A small camera tilts under a drone's nose, from level to straight down, and is under water when the craft floats. Design the body of its housing; a separate back closes it.

Origin: where the tilt axis (x) crosses the lens axis; the lens looks toward -y. All in mm.

- Camera: 19 x 19 and 12 deep, centred on the origin; the lens is 14 across and ends at y = -15.
- Window: glass, 16 across, 1 thick.
- Drive: a servo's splined output, 4.8 across, from x = -14 to -10.7. The servo's face is at x = -14.
- Far side: a plain bearing with a 6 mm bore, from x = 12.5 to 16.5.
- A 2 mm video lead must leave along the tilt axis.
- Bracket above: 32 from the axis. In a hard landing the ground can come within 23 below it.

300 a year, in salt water.

The body has features on three sides and must be tight, yet only 300 are needed. Printed PA12 gives them in one piece without a tool. Paint closes its pores; the pivot stub is masked so that its fit stays true. Bare, the stub would let water seep through the print and past the resin, so the whole body is first soaked in a thin sealer, which closes the pores without adding to its size.

The case is 24 x 24 mm and 17 mm deep. The camera slides in from behind with 0.2 mm a side, between walls of 2.3 mm. A round hood, 19 mm across, reaches y = -17. The window is bonded into its front, 0.8 mm clear of the lens. At its lowest, part-way through the tilt, the hood's edge stays 3.5 mm short of the ground's closest approach.

On the drive side a 9 mm boss takes the servo's output. Flats 4.3 mm apart would keep the 4.8 mm spline out, so the socket is a round hole of 5.1 mm, bonded to the spline with epoxy. Its floor leaves 0.9 mm of wall, so the socket does not open into the case. It is masked from the paint, so that the epoxy grips the print. Only a small drop goes in, as the servo's face is 0.3 mm from the boss. Until it sets, the lens is held level, with the servo at that end of its travel. A new servo then needs a new housing.

Opposite, a 5.7 mm stub turns in the bearing with 0.3 mm of play. The lead runs through its middle, where tilting only twists it. A well, 3.8 mm across and 3.7 mm deep, is filled with resin round the lead and seals it.

Past a plain wall the lead could not reach its hole: the camera's side stands 0.2 mm from it, and the lead is 2 mm thick. So the inside of that wall has a groove 4 mm wide and 1 mm deep, from the rear rim to the hole, where the lead's cores lie side by side without their jacket. That leaves 1.3 mm of wall. The well stops short of the groove, so that its floor is 1.2 mm thick.

The lead is threaded out from inside until its jacket ends in the hole. Its bare cores are long enough for the camera to slide in after it, and their slack folds into the 3 mm behind the camera. To let them in there, the back's rim needs a gap 4 mm wide in the middle of that side, which is asked of the back's designer.

The model, in CadQuery:

```python
"""Camera housing."""

import cadquery as cq

CAM_W = 19
CAM_L = 12
LENS_D = 14
CASE_W, CASE_Y, HOOD_D, HOOD_Y, WINDOW_D = 24, (-8, 9), 19, -17, 16
SPLINE_D, SPLINE_X = 4.8, (-14, -10.7)
STUB_D = 5.7
STUB_L = 3.6
WELL_D, WELL_L, VIDEO_D = 3.8, 3.7, 2  # the stub's potting well round the video lead
GROOVE_W, GROOVE_T = 4, 1  # for the lead's bare cores, beside the camera
PRINT_PLAY = 0.3

front, rear = CASE_Y
case = (
    cq.Workplane("XZ", origin=(0, rear, 0))
    .rect(CASE_W, CASE_W)
    .extrude(rear - front)
    .edges("|Y")
    .fillet(3)
)
hood = cq.Workplane("XZ").circle(HOOD_D / 2).extrude(-HOOD_Y)
boss = cq.Workplane("YZ").circle(4.5).extrude(SPLINE_X[0] + 0.3)
stub = (
    cq.Workplane("YZ")
    .circle(STUB_D / 2)
    .extrude(CASE_W / 2 + STUB_L)
    .faces(">X")
    .edges()
    .chamfer(0.4)
)

camera = (
    cq.Workplane("XZ", origin=(0, rear, 0))
    .rect(CAM_W + 0.4, CAM_W + 0.4)
    .extrude(rear + CAM_L / 2)
)
lens = cq.Workplane("XZ").circle((LENS_D + 0.4) / 2).extrude(-HOOD_Y)
window = cq.Workplane("XZ", origin=(0, HOOD_Y, 0)).circle((WINDOW_D + 0.3) / 2).extrude(-1.2)

# the video lead leaves along the axis, through a well that is filled with resin
lead = cq.Workplane("YZ").circle(VIDEO_D / 2 + 0.1).extrude(CASE_W)
# the groove runs from just past the lead's hole to the rear rim
groove = (
    cq.Workplane("YZ", origin=(CAM_W / 2, 0, 0))
    .center((rear - GROOVE_W / 2) / 2, 0)
    .rect(rear + GROOVE_W / 2, GROOVE_W)
    .extrude(0.2 + GROOVE_T)
)
well = cq.Workplane("YZ", origin=(CASE_W / 2 + STUB_L, 0, 0)).circle(WELL_D / 2).extrude(-WELL_L)
# the servo's spline is bonded in with epoxy
spline = (
    cq.Workplane("YZ", origin=(SPLINE_X[1] + 0.1, 0, 0))
    .circle((SPLINE_D + PRINT_PLAY) / 2)
    .extrude(-5)
)

result = (
    case.union(hood)
    .union(boss)
    .union(stub)
    .cut(camera)
    .cut(lens)
    .cut(window)
    .cut(lead)
    .cut(groove)
    .cut(well)
    .cut(spline)
)
```
